- Carries the identity of one robot arm: type, serial number, year, payload and supply. Each is different, so the marking is added arm by arm.
- It sits on the flat, painted steel connector panel at the rear of the base.
- Free area on that panel: 37 mm high, between the main connector's housing and the panel's top edge, and 186 mm wide, between two screw washers.
- It must stay readable for the arm's life in oil mist and under wiping rags, and must not rust.
- No load. 600 a year.

Nothing loads this plate, so corrosion and room decide it. Aluminium 5052 does not rust under oil and damp, and 0.5 mm is stiff enough to stay flat while it is glued down, without holes through the panel.

The blank measures 84 x 16 mm. In a strip 37 mm high that leaves about 10 mm above and below, so it need not be placed exactly. Sixteen millimetres takes three lines of text at 4 mm pitch with 2 mm margins. The corners are rounded to 1 mm, so that a rag does not catch and lift them.

Laser cutting needs no tool, which suits a few hundred plain blanks a year.

CAD program (CadQuery, mm):

```python
"""Rating plate."""

import cadquery as cq

result = (
    cq.Workplane("XY")
    .box(84, 16, 0.5, centered=(True, True, False))
    .edges("|Z")
    .fillet(1)
)
```
